- Inside the hollow stem of a glass extractor, brings siphoned solvent down toward the flask while vapour rises round it.
- Datum: the stem's axis, and the flask's rim as zero height.
- The siphon's stub ends inside the stem, 10 mm from the axis at a height of 48 mm. It is level, 6 mm outside and 3 mm inside. It points at the siphon's falling leg, which stands 31 mm behind the axis (+Y) and 9 mm to the right (+X); the rising leg stands as far to the left.
- The stem's bore is 22 mm at the stub. It narrows to 18.8 mm in a drip tip that ends 45 mm below zero. The tube has to go in through this tip.
- Vapour must keep a free area above 95 mm², that of the next tube on its way.
- Flasks are changed right under the tip.
- Boiling hexane, acetone or ethanol; up to 105 ml of liquid at each emptying.
- 1,800 a year.

Liquid and vapour share the stem in opposite directions, and this tube keeps them apart. It continues the siphon's section of 6 mm with a 3 mm bore, so that the column of liquid isn't broken at the seam. Borosilicate 3.3 fuses to the stub and stands the solvents.

A single bend of 90° turns the flow down. Its radius is 9 mm, 1.5 diameters; with 1 mm of straight tube for the seam, that spans the 10 mm from stub to axis. The long leg thus hangs in the middle. In the narrow tip it leaves 278 - 28 = 250 mm² for vapour.

From the stub the tube falls 86 mm, which adds to the siphon's pull. It ends 38 mm below the flask's rim, 7 mm up inside the drip tip, where a passing flask can't strike it.

Across the bend the tube measures 13 mm, so it goes in through the 18.8 mm tip when held off centre, and is then moved over to the stub.

The model, in FreeCAD:

```python
"""Return tube."""

import FreeCAD as App
import Part
from FreeCAD import Vector
from math import atan2, cos, degrees, radians, sin

TUBE_D = 6
TUBE_R = 9
SIPHON_WALL = 1.5
SIPHON_Y = 31
SIPHON_OUT = 48
RETURN_END = -38
SIPHON_SPLAY = degrees(atan2(TUBE_R, SIPHON_Y))


def bent(d, start, rise, toward, radius, out):
    """A rod that rises from start, bends 90 degrees toward a side and runs on."""
    up = Vector(0, 0, 1)
    top = start + up * rise
    centre = top + toward * radius
    axis = up.cross(toward)
    profile = Part.Face(Part.Wire(Part.makeCircle(d / 2, top, up)))

    leg = Part.makeCylinder(d / 2, rise, start, up)
    bend = profile.revolve(centre, axis, 90)
    end = profile.rotated(centre, axis, 90).extrude(toward * out)
    return leg.multiFuse([bend, end]).removeSplitter()


def splayed(side, r=1, z=0):
    """A point in the upright plane of the siphon's rising (-1) or falling (1) leg."""
    return Vector(side * r * sin(radians(SIPHON_SPLAY)), r * cos(radians(SIPHON_SPLAY)), z)


RETURN_TUBE = (Vector(0, 0, RETURN_END), SIPHON_OUT - TUBE_R - RETURN_END, splayed(1), TUBE_R, 1)

result = bent(TUBE_D, *RETURN_TUBE).cut(bent(TUBE_D - 2 * SIPHON_WALL, *RETURN_TUBE))
Part.show(result)
```
